- In a sink bottom grid, two lines of the lower layer would run into the drain opening. This part replaces their front halves and helps to hold the ring round the opening.
- Datum: the grid's centre. At the front it is welded on a 5 mm rail, centre line y = -177 mm, outer edge -179.5 mm.
- The ring is of 5 mm wire with a centre-line radius of 64.5 mm, centred at y = 61.25 mm. Its top is 2.95 mm higher than the rail's.
- Six upper wires are welded across the top, the last at y = -12.5 mm. The part must be level up to there.
- The next lower wires are at x = ±73 mm; keep gaps under 60 mm.
- No cut end may face the opening.
- Moment: up to 900 N·mm. Always wet.
- 50,000 a year.

One hairpin covers both lines. Its two cut ends lie on the front rail, and the opening sees only a closed end.

The arms are 30 mm apart, at x = ±15 mm, which leaves 55 mm clear to the next wires. Between its corners the closed end has 21 mm of straight wire. The ring curves away from it by only 0.9 mm over that length, so there is a long lap to weld.

The arms stay level until 1.5 mm past the last crossing. Then they rise 2.95 mm over the remaining 7.75 mm, and the closed end lies flat on the ring. That is the drawn step; it is bent to 2.4 mm, because the welded crossings sink.

The wire is 3 mm cold-drawn 304 stainless, bent on a CNC wire bender with a centre-line radius of 4.5 mm. The moment gives 340 MPa, against a yield of 600 MPa. The front ends stop 0.5 mm inside the rail's edge and have 0.5 mm chamfers.

CAD program (CadQuery, mm):

```python
"""Front U-wire."""

import cadquery as cq

WIRE_D = 3  # mesh
BEND_R = 4.5  # every bend of the mesh
OVERHANG = 2  # of a wire's end past the middle of its rail: over the whole weld, inside the rail's edge
END_CHAMFER = 0.5  # against snags; the maker trims and smooths the ends after welding
KNEE = 1.5  # past its last crossing a wire leaves its layer by a bend, in place of a long bow
BITE = 0.05  # the laps are drawn as the electrodes clamp them, before they sink
WIDTH = 354
CENTRE_GAP = 30  # between the arms of the front and rear U-wires
LONG_PITCH = 29.5
FRONT_WIRES = 6  # in front of the ring
FRONT_GAP = 17  # front rail to first long wire
REAR_GAP = 37  # rear rail to last long wire
RING_R = 64.5
CLAMPED_STEP = WIRE_D - BITE  # rise from the arms to the closed end, as drawn
RAIL_Y = WIDTH / 2
END_Y = RAIL_Y + OVERHANG
FRONT_YS = [FRONT_GAP - RAIL_Y + k * LONG_PITCH for k in range(FRONT_WIRES)]
REAR_Y = RAIL_Y - REAR_GAP
FAR_ARM = 1.5 * LONG_PITCH
RING_Y = FRONT_YS[-1] + LONG_PITCH + FAR_ARM


def centre_u_path(side, step=CLAMPED_STEP):
    """From the rear (1) or front (-1) rail, under the long wires, up onto the ring, and back."""
    last_crossing = REAR_Y if side > 0 else FRONT_YS[-1]
    arm = [(side * END_Y, 0), (last_crossing - side * KNEE, 0), (RING_Y + side * RING_R, step)]
    return [(-CENTRE_GAP / 2, y, z) for y, z in arm] + [(CENTRE_GAP / 2, y, z) for y, z in arm[::-1]]


corners = centre_u_path(-1)
d = WIRE_D

path = cq.Wire.makePolygon(corners).fillet(BEND_R)

result = (
    cq.Workplane("ZX", origin=corners[0])
    .circle(d / 2)
    .sweep(path)
    .faces("%PLANE")
    .edges()
    .chamfer(END_CHAMFER)
)
```
